This is the elbow of a painting arm. The elbow axis is x, with x = 0 in the arm's mid-plane, y forward and z up.

- Elbow reducer on x = 160, facing +x: pilot 106, twelve M6 on 121 mm; grease-filled.
- Its servo on x = -10, inserted from -x: pilot 70, four M5 on 90.
- Between them, the input gear's bearing (25 x 42 x 9, x = 107 to 116) and seal (25 x 37 x 7) behind it.
- Forearm roll unit on y = 96, z = 120, facing +y: pilot 90, eight M4 on 101. Cables pass through it.
- Its belt motor's plate on y = 34, x = -60, inserted from behind: two M5, 39 above and below.
- Conduit M32 from +x at y = -22, z = 120.
- Two covers on gaskets: on x = -95, three M5 on 116 mm, in front, behind and below; on y = -55, four M5 at x = -20 and 20, 55 above and below z = 120.
- Plug block and air manifold on y = 31, at x = 56 and 79, inserted from behind: two M4 each, 34 above and below z = 120.

Peak torque is 610 N m, and tilt at the roll unit 250 N m, or 344 N m in a stop by the brakes alone. The inside is purged with air, the outside meets thinner. Low weight matters. 200 yearly.

Two axes cross at right angles, 120 mm apart, with a motor bay behind each. One hollow casting holds both reducer seats square to each other and leaves few joints to seal. At 200 a year that means sand casting. A356, heat treated to T6, keeps the weight down.

A barrel 134 mm across follows the elbow reducer. It is open at the left end for the servo. A box above it carries the roll unit on a round nose, and is open at the rear for the belt motor. Walls are about 7 mm, with 3 mm of stock on machined faces. At its left and right ends the belt chamber's front edge leaves only 4 mm.

A 14 mm web close behind the elbow reducer holds bearing and seal, so the grease chamber stays small. A circlip groove backs up the bearing's press fit, which can loosen in warm aluminium. Two M10 ports serve the grease.

Windows join the bays for the cables, and let purge air into every dry room. Seats are machined in four set-ups.

The model, in build123d:

```python
"""Elbow housing. Axis 3 is the elbow, axis 4 the forearm's roll; their reducers and motors have the same numbers."""

import math
from functools import cache
from typing import NamedTuple
from build123d import *

ELBOW_OFFSET = 120
STOCK = 3  # machining stock on castings
GRIP = 0.02  # off the diameter of the bearing's seat (N7)
GAUGE_D, GAUGE_DEEP = 4, 6  # at the zero of axes 3 and 4 a two-pin gauge goes into a reamed hole on each side of the joint


class Servo(NamedTuple):
    frame: float; corner: float; pcd: float; bolt: int; flange: float; pilot: float; pilot_h: float
    shaft: float; shaft_l: float; key: float; stator: float; brake: float; encoder: float; encoder_d: float
    plug_at: float; plug_out: float; grams: float


SERVO_3 = Servo(80, 104, 90, 5, 8, 70, 3, 19, 35, 6, 82, 40, 28, 60, 130, 12, 3100)


class Reducer(NamedTuple):
    """Along its axis from the seat of its flange: the pilot lies behind, the output in front."""
    od: float; flange: float; pilot: float; behind: float; out_d: float; out: float; bore: float
    pcd: float; count: int; bolt: int; out_pcd: float; out_count: int; out_bolt: int; pin: int


REDUCER_3 = Reducer(133, 18, 106, 30, 92, 32, 24, 121, 12, 6, 62, 8, 8, 6)  # cycloidal, size 25N
REDUCER_4 = Reducer(110, 12, 90, 26, 85, 20, 38, 101, 8, 4, 68, 8, 4, 4)  # hollow strain wave, size 25
BELT_4 = 60


class Web(NamedTuple):
    """The wall close behind reducer 3: its face, the bearing and oil seal in it that the input gear runs in, and the bearing's circlip (groove, back, lugs)."""
    x: float; bearing: tuple; seal: tuple; circlip: tuple


WEB_3 = Web(116, (25, 42, 9), (25, 37, 7), (44.5, 4.1, 5.9))  # 61905
WEB_T, WEB_BOSS, WEB_COLLAR, GREASE_FROM_WEB = 14, 20, 6, 7
CIRCLIP_GROOVE = 1.85
SEAT_X = 160
GLAND_D = 32
ELBOW_R = 67
ELBOW_LEFT = -95
MOTOR_3_X = -10
HEAD = [(52, 0, 58), (0, 0, 66), (-52, 0, 58)]  # the box round axis 4
HEAD_REAR = -55
HEAD_FRONT = 96
HEAD_WALL = 6
MOTOR_4_Y, MOTOR_PLATE_T, PLATE_EAR = 28, 6, 39
GLAND_2 = (116, -22, ELBOW_OFFSET)
BLOCK_2_X, MANIFOLD_2_X = 56, 79
PITCH = {3: 0.5, 4: 0.7, 5: 0.8, 6: 1, 8: 1.25, 10: 1.5, 12: 1.75, 16: 2, 20: 1.5, 32: 1.5}
UP = (Align.CENTER, Align.CENTER, Align.MIN)
CUT = Mode.SUBTRACT


def across_x(x, y=0, z=0):
    return Plane((x, y, z), (0, 1, 0), (1, 0, 0))


def across_y(y, x=0, z=0):
    return Plane((x, y, z), (1, 0, 0), (0, 1, 0))


def polar(r, angle):
    return r * math.cos(math.radians(angle)), r * math.sin(math.radians(angle))


def bolt_circle(pcd, count, start=0):
    return [polar(pcd / 2, start + 360 * k / count) for k in range(count)]


def corners(w, h):
    return [(w / 2, h / 2), (-w / 2, h / 2), (-w / 2, -h / 2), (w / 2, -h / 2)]


def oblong(w, h, r, x=0, y=0):
    """The corner circles of a rounded rectangle."""
    return [(x + a, y + b, r) for a, b in corners(w - 2 * r, h - 2 * r)]


def grown(circles, by):
    return [(x, y, r + by) for x, y, r in circles]


def hull(circles):
    """The face inside a band drawn round circles (x, y, r), given anticlockwise."""
    if len(circles) == 1:
        x, y, r = circles[0]
        return Face(Wire.make_circle(r, Plane((x, y, 0))))
    ways = []
    for (x, y, r), (u, v, s) in zip(circles, circles[1:] + circles[:1]):
        ways.append(math.degrees(math.atan2(v - y, u - x) - math.acos((r - s) / math.hypot(u - x, v - y))))
    on = lambda c, angle: Vector(c[0], c[1]) + Vector(*polar(c[2], angle))
    edges = []
    for k, c in enumerate(circles):
        a, b = ways[k - 1], ways[k]
        edges.append(Edge.make_three_point_arc(on(c, a), on(c, a + (b - a) % 360 / 2), on(c, b)))
        edges.append(Edge.make_line(on(c, b), on(circles[(k + 1) % len(circles)], b)))
    return Face(Wire(edges))


def outline(points):
    """The face inside a polygon; a third number rounds that corner."""
    face = Face(Wire.make_polygon([(*p[:2], 0) for p in points]))
    for p in points:
        if len(p) > 2:
            face = face.fillet_2d(p[2], [face.vertices().sort_by_distance((*p[:2], 0))[0]])
    return face


def turn(profile, plane=Plane.XY, mode=Mode.ADD):
    """Revolves a profile of (radius, height) about the plane's normal."""
    side = Plane(plane.origin, plane.x_dir, -plane.y_dir)
    revolve(side * outline(profile), Axis(plane.origin, plane.z_dir), mode=mode)


def barrel(d, start, end, plane=Plane.XY, mode=Mode.ADD):
    with Locations(plane.offset(min(start, end))):
        Cylinder(d / 2, abs(end - start), align=UP, mode=mode)


def prism(face, start, end, plane=Plane.XY, mode=Mode.ADD):
    extrude(plane.offset(start) * face, end - start, dir=plane.z_dir, mode=mode)


def drafted(circles, levels, plane=Plane.XY, round_at=()):
    """A solid through one outline at several (height, inset) levels; round_at: (height, radius) of edges to round."""
    solid = Solid.make_loft([(Pos(0, 0, z) * hull(grown(circles, -inset))).outer_wire() for z, inset in levels], ruled=True)
    for z, radius in round_at:
        solid = solid.fillet(radius, [e for e in solid.edges() if all(abs((e @ t).Z - z) < 1e-4 for t in (0, 0.5, 1))])
    return plane * solid


class Holes(NamedTuple):
    """A pattern of holes. Their mouths lie on face and look along side; kind: drill, tap, tap through, ream or ream through; sink: a countersink's diameter."""
    face: Plane; side: int; spots: list; d: float; depth: float; kind: str = "drill"; head: tuple = (); sink: float = 0

    def places(self, lift=0):
        flip = Rot(180 * (self.side < 0), 0, 0)
        return [self.face.location * Pos(u, v, self.side * lift) * flip for u, v in self.spots]

    def threads(self):
        return [{"male": False, "d": self.d, "pitch": PITCH[self.d], "from": list(a.position), "to": list(b.position)}
                for a, b in zip(self.places(), self.places(-self.depth))]

    def cut(self):
        steps = [(self.d, self.depth), *([self.head] if self.head else [])]
        if self.kind == "tap":
            steps.append((self.d - PITCH[self.d], self.depth + 3 * PITCH[self.d]))
        if self.sink:
            with Locations(*self.places(-self.sink / 2)):
                Cone(0, self.sink / 2, self.sink / 2, align=UP, mode=CUT)
        for d, depth in steps:
            with Locations(*self.places(-depth)):
                Cylinder(d / 2, depth, align=UP, mode=CUT)


class Seat(NamedTuple):
    """A round recess with a lead-in, centred on face; fit: it is finished to H7, or to N7 for the bearing."""
    face: Plane; side: int; d: float; depth: float; lead: float = 0.6; fit: bool = True

    def cut(self):
        r, s = self.d / 2, self.side
        mouth = [(r, -s * self.lead), (r + self.lead, 0)] if self.lead else [(r, 0)]
        turn([(0, -s * self.depth), (r, -s * self.depth), *mouth, (0, 0)], self.face, CUT)


class Flat(NamedTuple):
    """A machined face: inside its outline all that stands above it, up to high, is taken off. keep: the diameter of a spigot that stays."""
    face: Plane; side: int; circles: list; high: float = STOCK + 1; keep: float = 0

    def cut(self):
        face = hull(self.circles) - hull([(0, 0, self.keep / 2)]) if self.keep else hull(self.circles)
        prism(face, 0, self.side * self.high, self.face, CUT)


def machine(*features):
    for feature in features:
        feature.cut()


def case_spots(r):
    return bolt_circle(r.pcd, r.count, 180 / r.count)


def radial(plane, r, angle):
    """The face that touches a barrel whose axis is the plane's normal."""
    return Plane(plane.from_local_coords((*polar(r, angle), 0)), plane.z_dir, plane.from_local_coords((*polar(1, angle), 0)) - plane.origin)


def radial_ports(plane, r, angles, wall, d=10):
    return [Holes(radial(plane, r, a), 1, [(0, 0)], d, wall, "tap through") for a in angles]


def gauge_hole(plane, r, angle):
    return Holes(radial(plane, r, angle), 1, [(0, 0)], GAUGE_D, GAUGE_DEEP, "ream")


def web_outline(w, r):
    """The cored way from the dry side of a web, through its boss and the circlip's collar, to the grease chamber; it widens for the bearing's seat."""
    hole, seat, boss = w.bearing[0] / 2 - 2, w.bearing[1] / 2 - STOCK, w.bearing[1] / 2 + 7
    step, mouth = w.x - w.bearing[2] - w.seal[2] + STOCK, w.x + WEB_COLLAR
    return [(r, w.x - WEB_T, 5), (boss + 6, w.x - WEB_T), (boss, w.x - WEB_BOSS), (hole, w.x - WEB_BOSS), (hole, step), (seat, step + seat - hole), (seat, mouth),
            (boss - 1, mouth), (boss, w.x, 2), (r, w.x, 2)]


def web_seats(w, at):
    """The seats of bearing and seal, and the bore behind them."""
    (d, od, wide), (_, seal, deep) = w.bearing, w.seal
    return (Seat(at(w.x + WEB_COLLAR), 1, od - GRIP, wide + WEB_COLLAR), Seat(at(w.x - wide), 1, seal, deep),
            Seat(at(w.x - wide - deep), 1, d + 3, WEB_BOSS - wide - deep + 1, 0, False))


def web_groove(w, at):
    """Takes the circlip that keeps the bearing in its seat."""
    return Seat(at(w.x + CIRCLIP_GROOVE), 1, w.circlip[0], CIRCLIP_GROOVE, 0, False)


def motor_spots(s, angle=0):
    return bolt_circle(s.pcd, 4, 45 + angle)


def motor_pad(s, angle=0):
    """The outline that a 20 mm cutter clears for a motor's flange."""
    a = s.frame / 2 - 8.5
    r = s.corner / 2 - 9
    half = math.degrees(math.acos(a / r))
    return [(*polar(r, angle + 90 * k + t), 10.5) for k in range(4) for t in (half, 90 - half)]


BLOCK_SPOTS = [(0, -34), (0, 34)]
ELBOW_SCREWS = [polar(ELBOW_R - 9, a) for a in (0, 180, 270)]
HEAD_OUTLINE = [HEAD[0], HEAD[1], HEAD[2], HEAD[1]]
HEAD_SCREWS = corners(40, 110)


def on_forearm(y, x=0):
    return across_y(y, x, ELBOW_OFFSET)


def eared(w, r, upright=False):
    """A square with an ear at each end: the outline of a motor plate."""
    square = oblong(w, w, r)
    circles = [(PLATE_EAR, 0, r), *square[:2], (-PLATE_EAR, 0, r), *square[2:]]
    return [(-y, x, r) for x, y, r in circles] if upright else circles


BULKHEAD_Y = MOTOR_4_Y + MOTOR_PLATE_T
ELBOW_RIGHT = Flat(across_x(SEAT_X), 1, [(0, 0, ELBOW_R + 3)], STOCK + 3)
ELBOW_SEAT_3 = Seat(across_x(SEAT_X), 1, REDUCER_3.pilot, REDUCER_3.behind + 1, 1)
ELBOW_TAPS_3 = Holes(across_x(SEAT_X), 1, case_spots(REDUCER_3), 6, 19, "tap")
GLAND_2_PAD = Flat(across_x(*GLAND_2), 1, [(0, 0, 28)], STOCK + 2)
GLAND_2_TAP = Holes(GLAND_2_PAD.face, 1, [(0, 0)], GLAND_D, 20, "tap through")
ELBOW_FACE = Flat(across_x(ELBOW_LEFT), -1, [(0, 0, ELBOW_R + 2)], STOCK + 3)
ELBOW_COVER_TAPS = Holes(ELBOW_FACE.face, -1, ELBOW_SCREWS, 5, 11, "tap")
MOTOR_3_PAD = Flat(across_x(MOTOR_3_X), -1, motor_pad(SERVO_3))
MOTOR_3_SEAT = Seat(MOTOR_3_PAD.face, -1, SERVO_3.pilot, SERVO_3.pilot_h + 1)
MOTOR_3_TAPS = Holes(MOTOR_3_PAD.face, -1, motor_spots(SERVO_3), 5, 14, "tap")
HEAD_NOSE = Flat(on_forearm(HEAD_FRONT), 1, [(0, 0, 68)])
HEAD_SEAT = Seat(HEAD_NOSE.face, 1, REDUCER_4.pilot, 30)
HEAD_TAPS_4 = Holes(HEAD_NOSE.face, 1, case_spots(REDUCER_4), 4, 14, "tap")
HEAD_FACE = Flat(on_forearm(HEAD_REAR), -1, grown(HEAD_OUTLINE, 2))
HEAD_COVER_TAPS = Holes(HEAD_FACE.face, -1, HEAD_SCREWS, 5, 11, "tap")
PLATE_4_PAD = Flat(on_forearm(BULKHEAD_Y, -BELT_4), -1, eared(66, 10.5, True))
PLATE_4_TAPS = Holes(PLATE_4_PAD.face, -1, [(0, PLATE_EAR), (0, -PLATE_EAR)], 5, 11, "tap through")
BLOCK_2_TAPS = Holes(on_forearm(BULKHEAD_Y - STOCK, BLOCK_2_X), -1, BLOCK_SPOTS, 4, 8, "tap")
MANIFOLD_2_TAPS = Holes(on_forearm(BULKHEAD_Y - STOCK, MANIFOLD_2_X), -1, BLOCK_SPOTS, 4, 8, "tap")
WEB_3_SEATS, WEB_3_GROOVE = web_seats(WEB_3, across_x), web_groove(WEB_3, across_x)
GREASE_3 = radial_ports(across_x(WEB_3.x + GREASE_FROM_WEB), ELBOW_R + 1, (10, -40), 13)
ELBOW_GAUGES = [gauge_hole(across_x(SEAT_X - 10), ELBOW_R, 180), gauge_hole(on_forearm(HEAD_FRONT - 8), 64, -90)]


@cache
def elbow_outer():
    with BuildPart() as p:
        turn([(0, ELBOW_LEFT - STOCK - 2), (ELBOW_R, ELBOW_LEFT - STOCK + 0.5), (ELBOW_R, SEAT_X + STOCK - 0.5), (0, SEAT_X + STOCK + 2)], across_x(0))
        add(drafted(HEAD_OUTLINE, [(HEAD_REAR - STOCK, 1.2), (0, 0), (62, 1.3), (78, 14)], on_forearm(0), [(62, 12), (78, 6)]))
        turn([(0, 50), (64.5, 50), (63.5, HEAD_FRONT + STOCK), (0, HEAD_FRONT + STOCK)], on_forearm(0))
        add(drafted(oblong(160, 80, 16), [(-50, 6), (0, 0), (50, 6)], across_y(0, 0, 62)))  # saddle
        turn([(0, 90), (25, 90), (25, GLAND_2[0] + STOCK - 0.5), (0, GLAND_2[0] + STOCK + 0.5)], across_x(0, *GLAND_2[1:]))
    return p.part


@cache
def elbow_room():
    """Bays of motors 3 and 4, belt chamber, the dry room round the input gear, and grease chamber."""
    with BuildPart() as motor:
        barrel(2 * (ELBOW_R - 7), ELBOW_LEFT - 20, MOTOR_3_X - STOCK, across_x(0))
        for u, v in ELBOW_SCREWS:
            barrel(17, ELBOW_LEFT - 21, ELBOW_LEFT + 20, across_x(0, u, v), CUT)
    with BuildPart() as bay:
        prism(hull(grown(HEAD_OUTLINE, -HEAD_WALL - 1)), HEAD_REAR - 20, BULKHEAD_Y - STOCK, on_forearm(0))
        for u, v in HEAD_SCREWS:
            barrel(17, HEAD_REAR - 21, HEAD_REAR + 18, across_y(0, u, ELBOW_OFFSET + v), CUT)
        barrel(2 * ELBOW_R + 2, -120, 120, across_x(0), CUT)
    with BuildPart() as p:
        add([motor.part, bay.part])
        prism(hull(oblong(50, 44, 10, -42)), 40, 80)  # cable window between the bays
        prism(hull(oblong(40, 36, 10, 42)), 40, 80)  # opens the dry room to the purge air
        turn([(0, MOTOR_3_X - 10), (21, MOTOR_3_X - 10), (21, MOTOR_3_X + 20), (ELBOW_R - 8, MOTOR_3_X + 20, 6), *web_outline(WEB_3, ELBOW_R - 8),
              (ELBOW_R - 8, SEAT_X - 31, 3), (50, SEAT_X - 24), (50, SEAT_X + 20), (0, SEAT_X + 20)], across_x(0))
        prism(hull([(0, 0, 34), (-BELT_4, 0, 31)]), BULKHEAD_Y - 10, BULKHEAD_Y + 12, on_forearm(0))  # the belt comes out by this window
        prism(hull(grown(HEAD_OUTLINE, -HEAD_WALL - 5)), BULKHEAD_Y + 10, 68, on_forearm(0))
        barrel(REDUCER_4.pilot - 2 * STOCK, 60, HEAD_FRONT + 20, on_forearm(0))
    return p.part


with BuildPart() as p:
    add(elbow_outer())
    add(elbow_room(), mode=CUT)
    machine(ELBOW_RIGHT, ELBOW_SEAT_3, ELBOW_TAPS_3, *WEB_3_SEATS, WEB_3_GROOVE, GLAND_2_PAD, GLAND_2_TAP, *GREASE_3, *ELBOW_GAUGES)
    machine(ELBOW_FACE, ELBOW_COVER_TAPS, MOTOR_3_PAD, MOTOR_3_SEAT, MOTOR_3_TAPS)
    machine(HEAD_NOSE, HEAD_SEAT, HEAD_TAPS_4)
    machine(HEAD_FACE, HEAD_COVER_TAPS, PLATE_4_PAD, PLATE_4_TAPS, BLOCK_2_TAPS, MANIFOLD_2_TAPS)

result = p.part
```
